The mains plug of an outdoor supply has a hood and, inside it, this part, which holds three contacts. The fitter slides it out to wire it. Sizes count from the wall's face and the plug's axis.

- Hood: bore 24.5 × 22 from 18.4 out; ledges stop this part at 43. A 3 mm screw from below, 28 out, ends 9.2 under the axis and must keep it in.
- Socket: the same opening, floor 3.5 out. Ribs 3 wide and 2.5 proud reach 14.5 out, at x = 7 above and 0 below.
- Blades 1.5 × 9 at x = -8, 0 and 8.
- Contacts 5.8 × 14 with 0.3 barbs on top, seated 28 out, their tips 9.5 out. Behind them are terminals 6 × 14, ending 41.5 out, with M4 screws on top at 36.5.
- 240 V, 16 A: 4 mm of surface path between poles, and contacts at least 5 mm behind the front.
- Flame-retardant; 20,000 a year.

Three mains poles 8 mm apart need a wall between them, so this is a moulding in PA6-GF30 V0. Each pole has a chamber 6.3 × 14.35 mm at the rear. It narrows by 0.6° a side, so contacts enter freely and their barbs bite where they seat.

The walls between chambers are 1.7 mm thick and run 1.5 mm past the terminals, which makes a surface path of 4.7 mm. The front lies 4 mm off the wall, so the contacts stand 5.5 mm behind it; openings of 2.3 × 9.6 mm admit the blades.

Slots above give a driver access to the terminal screws. Beside the terminals the outer walls are left off, and the hood takes their place.

Grooves 3.8 mm wide clear the socket's ribs. The lower one runs on to 29.6 mm, just behind the hood screw's tip, so that one screw holds the insert.

CAD program (CadQuery, mm):

```python
"""Mains insert. It holds the contacts 5.5 behind its face. With the screw under the hood undone, it slides out for wiring."""

import cadquery as cq

BODY_H = 26
SKIN = 2
PORT_DRAFT = 0.6
BATTERY, LOAD, MAINS = 23.5, 19.5, 28.5  # body widths
POLES = {BATTERY: (-3.75, 3.75), LOAD: (-3.75, 3.75), MAINS: (-8, 0, 8)}
KEY_X = {BATTERY: -3.5, LOAD: 3.5, MAINS: 7}
KEY_GROOVE = (3.8, 5.8)
SHROUD = 16
LIP_GAP = 2.4
HOOD, NOSE_END, NOSE_WALL, INSERT_END, PLUG_PLAY = SHROUD + LIP_GAP, 4, 2, 43, 0.15
LOCK = 28
BLADE_T = 1.5
BLADE_H = 9
CLIP_H = 14
CLIP_TAB = 3.5
CLIP_SEAT = 28
TERMINAL_W = 6
TERMINAL_L = 10
TERMINAL_Y = -CLIP_TAB - TERMINAL_L / 2


def bar(plane, length, width, height, radius=0):
    """An oblong extruded from a plane with draft, its long edges rounded."""
    body = cq.Workplane(plane).rect(width, height).extrude(length, taper=PORT_DRAFT)
    if radius:
        body = body.edges("not(<Y or >Y)").fillet(radius)
    return body


def out(depth, x=0, z=0):
    """The plane across a port, so far out from the wall."""
    return cq.Plane(origin=(x, -depth, z), xDir=(1, 0, 0), normal=(0, -1, 0))


def inward(x, y, z):
    """A plane that faces into the product, along +y."""
    return cq.Plane(origin=(x, y, z), xDir=(1, 0, 0), normal=(0, 1, 0))


def hollow(plane, length, width, play=0.0):
    """The inside of a socket or hood; less the play, what slides in it."""
    return bar(plane, length, width - 2 * SKIN - play, BODY_H - 2 * SKIN - play, max(1.2 - play / 2, 0))


def keys(width, size, start, ends):
    """A key above, whose place differs from port to port, and one below: no plug enters another port, or its own upside down."""
    z = BODY_H / 2 - SKIN
    return [bar(out(start, x, level), end - start, *size) for x, level, end in zip((KEY_X[width], 0), (z, -z), ends)]


def nose(width):
    body = hollow(inward(0, -HOOD, 0), HOOD - NOSE_END, width, PLUG_PLAY)
    return body.faces(">Y").edges().chamfer(0.8)


def insert_grooves(width):
    """The lower one runs on, and ends behind the screw's tip."""
    return keys(width, KEY_GROOVE, NOSE_END, [SHROUD - 0.5, LOCK + 1.6])


def insert_hollows(width):
    """A chamber for each pole, with a slot above for its set screw; beside the terminals the hood is their outer wall."""
    def from_rear(x, z, depth, *size):
        return bar(inward(x, -INSERT_END, z), INSERT_END - depth, *size)
    poles, across, high = POLES[width], TERMINAL_W + 0.3, CLIP_H + 0.35
    return ([from_rear(x, 0, NOSE_END + NOSE_WALL, across, high) for x in poles]
            + [from_rear(x, BODY_H / 3, CLIP_SEAT - TERMINAL_Y - 2.4, 4.5, 6) for x in poles]
            + [from_rear(side * (poles[-1] + 3), 0, CLIP_SEAT, across, high) for side in (-1, 1)])


width = MAINS

insert = nose(width).union(hollow(out(HOOD), INSERT_END - HOOD, width, PLUG_PLAY))
for tool in insert_hollows(width) + insert_grooves(width):
    insert = insert.cut(tool)

blade_slots = (
    cq.Workplane(out(NOSE_END))
    .pushPoints([(x, 0) for x in POLES[width]])
    .rect(BLADE_T + 0.8, BLADE_H + 0.6)
    .extrude(NOSE_WALL)
)
insert = insert.cut(blade_slots)

# the mouths of the blade slots
insert = (
    insert.faces(">Y")
    .edges(cq.selectors.BoxSelector((-10, -NOSE_END - 1, -6), (10, -NOSE_END + 1, 6)))
    .chamfer(0.4)
)

result = insert
```
